- Upright of a dispenser stand. Two slides run on its front face and clamp at any height.
- Datum: centre of the lower end face.
- Slides: each is held by M5 nuts in two vertical lines at x = ±15. The nuts have a 5.9 mm neck and a 10.5 mm body that bears 2.8 mm behind the face and ends 7.5 mm behind it. Screw tips reach 8 mm deep. Each screw pulls 4 kN.
- The upper slide's highest nut must reach at least 488 mm.
- Both slides also guide on the right side face, 30 mm from the axis.
- Foot: a 60.6 mm square pocket, 5 mm deep. Four M6 screws at ±15 enter 15.5 mm.
- Top cover: four M6 screws at ±15 enter 12 mm.
- Bending: 9 N m toward the front, and 45 N m sideways when the upper slide is pushed with 100 N.
- 50 a year, for a shop without dies of its own.

A slotted profile gives the nut tracks, the guiding faces and the screw cores in one piece of stock, so the shop only saws, faces and taps. I choose a 60 x 60 mm section in 6063-T6 with two slots per face, 30 mm apart.

The slots are 6.2 mm wide for the 5.9 mm necks, behind lips 2.8 mm thick. Inside they open to 16 mm and run 9.75 mm deep, so a screw tip at 8 mm still has 1.75 mm free. The slides lie flat on the face, so each nut squeezes the lips against its slide and does not bend them outward.

The length is 525 mm, 37 mm more than the highest nut needs, as a reserve for taller settings. Both ends are milled square, because the lower one sets the column upright. The four 5 mm cores are tapped M6, 18 mm deep, at each end, which covers the 15.5 mm screws below and the 12 mm above.

CAD program (CadQuery, mm):

```python
"""Column."""

from math import radians, tan
import cadquery as cq

M6 = 6
PITCH = {M6: 1}
COLUMN_W = 60
COLUMN_L = 525
COLUMN_R = 3
SLOT_PITCH = 30
SLOT_W = 6.2
SLOT_LIP = 2.8
SLOT_ROOM_W = 16
SLOT_FLOOR_W = 6
SLOT_DEPTH = 9.75
SLOT_R = 0.5
PROFILE_WALL = 2.2
CORE_R = 4  # corner of each screw core, toward the middle
CORE_THREAD_L = 18
HOLLOW_W = SLOT_PITCH - (COLUMN_W - SLOT_PITCH - 2 * SLOT_DEPTH)
SLOT_SHOULDER = SLOT_DEPTH - (SLOT_ROOM_W - SLOT_FLOOR_W) / 2


def grid(pitch_u, pitch_v, u=0, v=0):
    """The four corners of a hole pattern about (u, v)."""
    return [(u + i * pitch_u / 2, v + j * pitch_v / 2) for j in (-1, 1) for i in (-1, 1)]


CORES = grid(SLOT_PITCH, SLOT_PITCH)


def both_sides(half):
    """A closed outline from its right half."""
    return half + [(-u, v) for u, v in reversed(half)]


def reach(edge):
    """The larger and the smaller distance of an upright edge from the middle planes."""
    x, y = abs(edge.Center().x), abs(edge.Center().y)
    return max(x, y), min(x, y)


def column_profile():
    """The extruded section: eight slots, four screw cores and a cross-shaped hollow."""
    face = COLUMN_W / 2
    slot = both_sides([(SLOT_W / 2, face), (SLOT_W / 2, face - SLOT_LIP), (SLOT_ROOM_W / 2, face - SLOT_LIP),
                       (SLOT_ROOM_W / 2, face - SLOT_SHOULDER), (SLOT_FLOOR_W / 2, face - SLOT_DEPTH)])
    # Each arm of the hollow follows the backs of two slots
    neck = (SLOT_PITCH - SLOT_ROOM_W) / 2 - PROFILE_WALL
    shoulder = face - SLOT_SHOULDER - PROFILE_WALL * tan(radians(45 / 2))
    arm = both_sides([(HOLLOW_W / 2, 0), (HOLLOW_W / 2, shoulder - (HOLLOW_W / 2 - neck)), (neck, shoulder), (neck, face - PROFILE_WALL)])

    profile = cq.Workplane("XY").rect(COLUMN_W, COLUMN_W).extrude(COLUMN_L).edges("|Z").fillet(COLUMN_R)
    arm_cut = cq.Workplane("XY").polyline(arm).close().extrude(COLUMN_L)
    slot_cut = cq.Workplane("XY").polyline(slot).close().extrude(COLUMN_L)
    for angle in (0, 90, 180, 270):
        profile = profile.cut(arm_cut.rotate((0, 0, 0), (0, 0, 1), angle))
        for x in (-SLOT_PITCH / 2, SLOT_PITCH / 2):
            profile = profile.cut(slot_cut.translate((x, 0, 0)).rotate((0, 0, 0), (0, 0, 1), angle))

    profile = profile.edges("|Z").filter(lambda e: reach(e)[0] < HOLLOW_W / 2 + 1).fillet(CORE_R)
    profile = (
        profile.edges("|Z")
        .filter(lambda e: reach(e)[0] > face - SLOT_R and reach(e)[1] < face - 2 * COLUMN_R)
        .fillet(SLOT_R)
    )
    return profile.faces(">Z").workplane(origin=(0, 0, 0)).pushPoints(CORES).hole(M6 - PITCH[M6])


column = column_profile()
# The cores are tapped M6 at both ends
for end in ("<Z", ">Z"):
    column = column.faces(end).workplane(origin=(0, 0, 0)).pushPoints(CORES).hole(M6, CORE_THREAD_L)

result = column
```
